A silver field runs up the front of a white robot body, from the skirt through the waist to the hips. It is pure decoration, but any gap or wave will show.

- Datum: floor under the body's axis, z up, front at -y.
- It lies on the front shell, whose sections are near-ellipses. Half width x half depth: 253 x 253 at z = 192; 168 x 168 at 319; 85 x 83 at 445; 73 x 72 at 540; 96 x 86 at 677; 139 x 112 at 803.
- A full-size form of that shell exists in the shop.
- A dark triangular panel is bonded over its lower part: corners at x ±125, z 227 and x 0, z 433, each rounded to 20 mm. That panel's two pegs, 4.2 mm thick, run along y at (x 50, z 260) and (x -15, z 370) into the shell.
- Keep between z = 180 and 900, and within 320 mm of width.
- No load but cleaning cloths; silver finish; 150 a year.

The panel should hug a double curve over 650 mm of height. Since a form of the shell exists, I form thin ABS over it. The panel then has the shell's own curves and lies on 0.1 mm of adhesive without waves. It is 1 mm thick, so its edge reads as an inlay and not as a plate.

The outline follows the figure: about 284 mm across at the skirt, little more than 30 mm at the waist, and about 144 mm at the hips. Large radii join these, so no corner catches the eye.

A thin formed skin must be held firmly while its edge is routed. Four 4.5 mm holes, at x ±50, z 260 and x ±15, z 370, take the hold-down screws. All four lie under the dark triangle and vanish. Two of them also let the triangle's pegs through to the shell, which lines up both panels. The screws hold only the skirt end, though: above the upper pair, 479 mm of skin, just 33 mm wide at the waist, would lift under the router. Holes there would show, so removable double-sided tape must hold that stretch to the form until the edge is trimmed. The panel is painted silver after trimming.

The model, in FreeCAD:

```python
"""Long inlay."""

import math

import FreeCAD as App
import Part
from FreeCAD import Vector

CLEAR = {3: 3.4, 4: 4.5, 5: 5.5, 6: 6.6, 8: 9}  # ISO 273 medium
BODY = ((118, 261, 261), (150, 260, 260), (192, 253, 253), (235, 235, 235), (277, 206, 206), (319, 168, 168),
        (361, 128, 127), (403, 100, 99), (445, 85, 83), (495, 75, 74), (540, 73, 72.1), (585, 76, 74),
        (635, 84, 79), (677, 96, 86), (719, 113, 97), (761, 131, 107), (803, 139, 112.1), (845, 129, 105),
        (866, 114, 95), (884, 98, 85), (902, 92, 81), (928, 96, 83), (970, 109, 90), (1012, 126, 98),
        (1054, 151, 104), (1081, 182, 106), (1098, 213, 107), (1126, 240, 106), (1152, 248, 103), (1176, 240, 97),
        (1194, 215, 90), (1206, 184, 84), (1219, 153, 77), (1237, 104, 66), (1254, 56, 56), (1261, 36, 52))
DRAFT = 0.06  # lean of the shells at their side seam
LONG_INLAY = ((0, 206, 200), (56, 199, 250), (171, 199, 44), (106, 322, 200), (34, 415, 140), (18, 500, 400), (16, 610, 600), (33, 748, 180), (91, 849, 26))
TOOLING_HOLES = [(50, 260), (-50, 260), (15, 370), (-15, 370)]  # of the long inlay, under the dark triangle
TRIM = 1
TAPE = 0.1
RING_R = 261
FRONT = Vector(0, -1, 0)


def outline(corners):
    """A symmetric outline from the corners of its right half."""
    both = [*corners, *((-x, z, r) for x, z, r in reversed(corners) if x)]
    points = [Vector(x, 0, z) for x, z, _ in both]
    arcs = []
    for k, (x, z, r) in enumerate(both):
        corner = points[k]
        before = (points[k - 1] - corner).normalize()
        after = (points[(k + 1) % len(points)] - corner).normalize()
        half = before.getAngle(after) / 2
        reach = r / math.tan(half)
        middle = (before + after).normalize() * (r / math.sin(half) - r)
        arcs.append((corner + before * reach, corner + middle, corner + after * reach))
    edges = []
    for arc, following in zip(arcs, arcs[1:] + arcs[:1]):
        edges.append(Part.Arc(*arc).toShape())
        edges.append(Part.makeLine(arc[2], following[0]))
    return Part.Face(Part.Wire(edges))


def ease(low, high, value):
    t = min(max((value - low) / (high - low), 0), 1)
    return t * t * (3 - 2 * t)


def body_point(row, turn):
    """A point of the body's front half: an ellipse with draft at the seam, drawn in toward the shoulders."""
    width, depth, z = row.x, row.y, row.z
    past, turn = max(-turn, turn - math.pi, 0), min(max(turn, 0), math.pi)
    rise = math.sin(turn) - past
    x = (width - DRAFT * depth * rise * abs(math.cos(turn))) * math.cos(turn)
    return Vector(x, -depth * rise * (1 - ease(0, 200, abs(x)) * ease(950, 1090, z) / 4), z)


def stations(rows, count):
    """Rows at even steps on a fair curve through the given ones, each with its slope."""
    curve = Part.BSplineCurve()
    curve.interpolate(Points=[Vector(width, depth, z) for z, width, depth in rows])
    length = curve.length()
    edge = curve.toShape()
    steps = [curve.FirstParameter]
    steps += [curve.parameterAtDistance(length * k / count, curve.FirstParameter) for k in range(1, count)]
    steps.append(curve.LastParameter)
    return [(edge.valueAt(u), edge.tangentAt(u)) for u in steps]


def under(point, row, slope, turn, inset):
    """The point that lies inset below the surface."""
    here = point(row, turn)
    along = point(row, turn + 0.001) - point(row, turn - 0.001)
    inward = along.cross(point(row + slope * 0.1, turn) - here).normalize()
    return here + inward * inset


def half_section(points):
    curve = Part.BSplineCurve()
    curve.interpolate(Points=points, Parameters=[float(k) for k in range(len(points))])
    return Part.Wire([curve.toShape(), Part.makeLine(points[-1], points[0])])


def body_section(row, slope, inset):
    return [under(body_point, row, slope, j * math.pi / 20, inset) for j in range(-1, 22)]


def body_form(inset, low=0, high=2000):
    """The body's front half as a solid, inset below its surface; it runs a little past the seam."""
    rows = [s for s in stations(BODY, 90) if low <= s[0].z <= high]
    wires = []
    for k, (row, slope) in enumerate(rows):
        points = body_section(row, slope, inset)
        if k in (0, len(rows) - 1):
            points = [Vector(p.x, p.y, points[6].z) for p in points]
        wires.append(half_section(points))
    return Part.makeLoft(wires, True, False, False, 8)


def form_behind(corners, inset):
    """The stretch of the body that a panel lies on."""
    return body_form(inset, corners[0][1] - 40, corners[-1][1] + 40)


def panel(corners, lift, thickness):
    """A panel of that outline that follows the body, lift above it."""
    skin = outline(corners).extrude(FRONT * (RING_R + 10))
    skin = skin.common(form_behind(corners, -lift - thickness))
    return skin.cut(form_behind(corners, -lift))


inlay = panel(LONG_INLAY, TAPE, TRIM)
for x, z in TOOLING_HOLES:
    inlay = inlay.cut(Part.makeCylinder(CLEAR[4] / 2, RING_R, Vector(x, 0, z), FRONT))

result = inlay
Part.show(result)
```
